- Upright side wall of a demolition robot's hull. The same piece serves left and right; 200 a year.
- Datum: x forward from the slew axis, z up from the floor, mm.
- Floor plate at z 240 to 250, x −856 to 535. End plates at both ends, up to z 500.
- Outside rails: slew deck, x −200 to 370, z 674 to 702, its top milled after welding; electrical box, x −856 to −480, z 625 to 650.
- Stabiliser feet at x −975 and 654 each push up with 12 kN.
- Hoses and air cross near (−45,607), (215,607), (−610,575) and between the rails. Motor hoses leave through a tube of 134 bore and 150 outside, welded on at (−645,266).
- M8 screws pass at (−620,637) and (164,685).
- Threads: M12 x 1 at (−150,472), (−110,472); M8 at (−540,548); M6 at (85,640), (365,595), (365,555), (−690,570), (−690,610), (−450,320), (−160,385); M5 at (−170,686), (90,686), (340,686).
- Wet concrete dust.

The plate must carry foot loads along the hull and still let hoses through. I cut it from 10 mm S355, which also gives the clamps' screws enough thread without nuts.

The upper edge follows what stands on it. It rises to z 696 under the deck, 6 mm below the rail's top, so the milling cutter clears it. Under the box it lies at z 650. Between them it dips to z 540 for hoses and air.

The dip is the critical section, 300 mm high. If one plate took the whole rear foot load there, 12 kN × 725 mm / 150,000 mm³ would give 58 MPa.

Two windows of 190 x 130 with 30 mm corners pass the main hoses. The 84 x 50 window at z 294 lies inside the motor tube's bore and doesn't cut the tube's weld. That weld is not a full ring, though: the tube reaches down to z 191, 49 mm below the plate, so the seam runs round only 221° of it, or 289 mm. If it took the travel motor's 1,000 N m alone, this open seam would turn about its own centroid, 37 mm above the tube's axis, and its ends, 94 mm from there, would bear the most: 1,000,000 N mm × 94 mm / 1,240,000 mm³ gives 76 N per mm of seam, or 25 MPa in a 3 mm throat, which is light. All holes are in both copies, so one cutting program serves left and right.

The model, in CadQuery:

```python
"""Hull side, drawn lying flat: x is the brief's x, y is the brief's z, and the thickness runs along z from 0 to 10."""

import cadquery as cq

CLEAR = {3: 3.4, 4: 4.5, 5: 5.5, 6: 6.6, 8: 9, 10: 11, 12: 13.5, 16: 17.5}
HULL_X = (-856, 535)
HULL_T = 10
HULL_Z = (240, 500)
RAIL_W, RAIL_H = 30, 25
DECK_X = (-200, 370)
DECK_Z = 702
RAIL_PROUD, RAIL_FACING = 6, 2  # the deck's rails stand over the hull's edges, and are faced in one plane after welding
DECK_RAIL_H = RAIL_W - RAIL_FACING
SIDE_WINDOW = (190, 130, 30)
SIDE_WINDOWS = [(-45, 607), (215, 607)]
HULL_CLAMPS = {"slew": (85, 640, 0), "front right": (365, 595, 0), "front left": (365, 555, 0), "rear right": (-690, 570, 180), "rear left": (-690, 610, 180),
               "track": (-540, 548, 225), "rear drain": (-450, 320, 0), "front drain": (-160, 385, 18)}  # x, z and the bearing of their hoses
TRACK_CLAMP_BOLT = 8  # DIN 3015-3, group 2
SENSOR_CLIPS = [(x, 686) for x in (-170, 90, 340)]
AXLE_Z = 266
SPROCKET_X = -645
COOLER_X = -228
COOLER_STAYS = [(COOLER_X + way * 392, z) for way, z in ((-1, 637), (1, 685))]  # M8 screws through plate and rail hold the oil cooler
GREASE_POINT_THREAD = 12
GREASE_POINTS = [(-110, 472), (-150, 472)]
BRIDGE_X = (-580, -480)
BOX_Z = 650


def windows(length, height, r, *points):
    return cq.Workplane("XY").pushPoints(points).rect(length, height).extrude(HULL_T).edges("|Z").fillet(r)


DRIVE_PORT = (18, 28, -114)

(x0, x1), (z0, z1) = HULL_X, HULL_Z
outline = [
    (x0, z0), (x1, z0), (x1, z1 + 10), (425, z1 + 10),
    (DECK_X[1], DECK_Z - DECK_RAIL_H), (DECK_X[1], DECK_Z - RAIL_PROUD),
    (DECK_X[0], DECK_Z - RAIL_PROUD), (DECK_X[0], DECK_Z - DECK_RAIL_H),
    (-250, 540), (-445, 540),
    (BRIDGE_X[1], BOX_Z - RAIL_H), (BRIDGE_X[1], BOX_Z), (x0, BOX_Z),
]
inner_corners = cq.selectors.BoxSelector((-450, 505, 1), (430, 545, HULL_T - 1))

result = (
    cq.Workplane("XY")
    .polyline(outline).close()
    .extrude(HULL_T)
    .edges(inner_corners).fillet(30)
    .cut(windows(*SIDE_WINDOW, *SIDE_WINDOWS))
    .cut(windows(90, 70, 25, (-610, 575)))
    .cut(windows(84, 50, 15, (SPROCKET_X, AXLE_Z + DRIVE_PORT[1])))
    .pushPoints(SENSOR_CLIPS).circle(5 / 2).cutBlind(HULL_T)
    .pushPoints([(x, z) for circuit, (x, z, _) in HULL_CLAMPS.items() if circuit != "track"]).circle(6 / 2).cutBlind(HULL_T)
    .pushPoints([HULL_CLAMPS["track"][:2]]).circle(TRACK_CLAMP_BOLT / 2).cutBlind(HULL_T)
    .pushPoints(COOLER_STAYS).circle(CLEAR[8] / 2).cutBlind(HULL_T)
    .pushPoints(GREASE_POINTS).circle(GREASE_POINT_THREAD / 2).cutBlind(HULL_T)
)
```
